Push rods of 1.5 mm wire hook into this round output arm of a servo, 7 to 9 mm from its axis. It fits a plastic shaft with a 25-tooth spline, 5.9 mm over the tips, 5.4 mm at the roots and 3.4 mm long. Take the shaft's end face as height 0. A 2.6 mm tapping screw with a head of 5.1 × 1.8 mm goes into that end. The housing's cone, 11.6 mm across, comes up to -3.6 mm, and nothing, the screw included, may stand higher than 5 mm. Stall puts 0.40 N m through the spline and 53 N on one rod. Users refit the arm at different angles. Make 100,000 a year, for -20 to +60 °C.

Rods swing in their holes, so I want a slippery, tough plastic: acetal, moulded. The disc is 20.8 mm across and 2.0 mm thick. Twelve holes of 1.6 mm stand in four straight rows of three, at 7.5 and 8.3 mm from the axis. A rod at stall presses with 53 / (1.5 × 2.0) = 18 MPa.

The hub is 9.0 mm across and ends 0.3 mm above the cone. Its socket is 0.03 mm smaller than the spline, so the horn sits without play yet can be pulled off and turned by a tooth. The torque makes 0.40 / 0.0028 = 143 N at the teeth, under 10 MPa over all 25.

The screw clamps a 1.2 mm floor onto the shaft's end. Its head sits inside a raised ring with eight small ribs and tops out at 3.0 mm. A lead-in cone at the socket's mouth helps to find the spline.

The part in CadQuery (millimetres):

```python
"""Horn. z = 0 is the hub's underside, 3.3 mm below the shaft's end face.

spline_top (that end face), horn_top, horn_z and horn_seat_z are heights above the servo's underside.
"""

from math import cos, pi, sin
import cadquery as cq

draft = 0.5
lead_in, root_r = 0.3, 0.4
overlap = 0.05  # by which a rib or cove runs into what it stands on
spline_teeth = 25
spline_d = 5.9
spline_root_d = 5.4
spline_top = 42.0
spline_press = 0.03  # the horn's socket is smaller by this much
horn_d, horn_t, horn_top, horn_edge_r = 20.8, 2.0, 44.3, 0.15
horn_z, horn_hub_d = 38.7, 9.0
horn_hole_d, horn_row_r, horn_hole_pitch = 1.6, 7.5, 3.5
moat_d, moat_h = 9.2, 0.45
ring_d, ring_bore_d, ring_h = 7.1, 5.8, 0.45
ring_foot_d = 7.5  # the ring thickens towards its foot, so that it fills
horn_ribs, horn_rib_w = 8, 0.4
horn_seat_z, horn_screw_hole_d = 43.2, 2.8


def level(z):
    return cq.Workplane("XY", origin=(0, 0, z))


def polar(r, angle):
    return r * cos(angle), r * sin(angle)


def spline_sketch(z, undersize=0):
    """The 25 serrations of the output shaft."""
    step = 2 * pi / spline_teeth
    tip_r, root_r = (spline_d - undersize) / 2, (spline_root_d - undersize) / 2
    tooth = [(root_r, -0.4), (tip_r, -0.12), (tip_r, 0.12), (root_r, 0.4)]
    points = [polar(r, (k + part) * step) for k in range(spline_teeth) for r, part in tooth]
    return level(z).polyline(points).close()


top = horn_top - horn_z
under = top - horn_t

hub = (
    cq.Workplane(cq.Plane(origin=(0, 0, under), xDir=(1, 0, 0), normal=(0, 0, -1)))
    .circle(horn_hub_d / 2)
    .extrude(under, taper=2 * draft)
)
hub_corner = cq.selectors.BoxSelector(
    (-horn_hub_d, -horn_hub_d, under - 0.1), (horn_hub_d, horn_hub_d, under + 0.1), boundingbox=True
)
horn = (
    level(under)
    .circle(horn_d / 2)
    .extrude(horn_t)
    .edges(">Z")
    .fillet(horn_edge_r)
    .union(hub)
    .edges(hub_corner)
    .fillet(2 * root_r)
)

holes = (
    level(under)
    .rarray(2 * horn_row_r, horn_hole_pitch, 2, 3)
    .circle(horn_hole_d / 2)
    .rarray(horn_hole_pitch, 2 * horn_row_r, 3, 2)
    .circle(horn_hole_d / 2)
    .extrude(horn_t)
)
horn = horn.cut(holes)

# The ring round the screw stands in a moat, braced by eight sloping ribs
horn = horn.cut(level(top - moat_h).circle(moat_d / 2).extrude(moat_h))
horn = horn.union(
    cq.Workplane(obj=cq.Solid.makeCone(ring_foot_d / 2, ring_d / 2, moat_h + ring_h, cq.Vector(0, 0, top - moat_h)))
)
rib = [
    (moat_d / 2 + overlap, top - moat_h),
    (moat_d / 2 + overlap, top - overlap),
    (ring_d / 2 - overlap, top + ring_h - overlap),
]
rib_pair = (
    cq.Workplane("XZ")
    .polyline(rib + [(-r, z) for r, z in reversed(rib)])
    .close()
    .extrude(horn_rib_w / 2, both=True)
)
for k in range(horn_ribs // 2):
    horn = horn.union(rib_pair.rotate((0, 0, 0), (0, 0, 1), k * 360 / horn_ribs))
horn = horn.cut(level(top + ring_h).circle(ring_bore_d / 2).extrude(-(horn_top + ring_h - horn_seat_z)))
horn = horn.cut(level(top + ring_h).circle(horn_screw_hole_d / 2).extrude(-top))

# Futaba 25T socket, a push fit with a lead-in
horn = horn.cut(spline_sketch(0, spline_press).extrude(spline_top - horn_z))
horn = horn.cut(
    cq.Workplane(obj=cq.Solid.makeCone(spline_d / 2 + lead_in / 2, spline_root_d / 2 - lead_in / 2, 2 * lead_in))
)

result = horn
```
